At a robot's elbow the cables leave the hollow link arm on the joint's own axis, through a swivelling conduit fitting. Something must hold that fitting out in front of the arm.
- Three posts stand on the arm, 120° apart on a 110 mm circle about the axis. Each ends in a flat face, 13 mm across flats, with an M8 thread.
- The fitting has an M50 thread, 13 mm long, below a 60 mm hexagon. A lock nut, 7 mm high and 60 mm across flats, clamps it from behind.
- The fitting must sit on the axis, so that the conduit only turns as the elbow swings.
- Load: the weight and tug of a 40 mm conduit with its leads.
- Splashes of coolant and wash water.
- 300 a year.

Three post ends and a clamped fitting lie in parallel planes, so a flat disc does the job. It is laser-cut from S355 with all its holes, which keeps the fitting's hole true to the three screw holes without any machining. Zinc plating guards it from splashes.

The fitting's thread is 13 mm long and its nut takes 7, so the plate may be 6 mm thick at most. I take 4.76 mm, which leaves a little over 1 mm of thread beyond the nut.

The middle hole is 50.5 mm, a close fit on the M50 thread, so the fitting sits near the axis. The three holes are 9 mm for M8. At 132 mm outside diameter, 6.5 mm of metal remains beyond them. The hexagon's corners reach 35 mm from the axis and the holes begin at 50.5, so the fitting stays clear of the screws' heads.

CAD program (CadQuery, mm):

```python
"""Conduit plate."""

import cadquery as cq

CLEARANCE = {3: 3.4, 4: 4.5, 5: 5.5, 6: 6.6, 8: 9, 10: 11, 12: 13.5, 16: 17.5}
ELBOW_POSTS = (110, 100)
ELBOW_PLATE = (132, 4.76)
CONDUIT_FITTING = (50, 40)

plate = (
    cq.Workplane("XY")
    .circle(ELBOW_PLATE[0] / 2)
    .circle(CONDUIT_FITTING[0] / 2 + 0.25)
    .polarArray(ELBOW_POSTS[0] / 2, 30, 360, 3)
    .circle(CLEARANCE[8] / 2)
    .extrude(ELBOW_PLATE[1])
)

result = plate
```
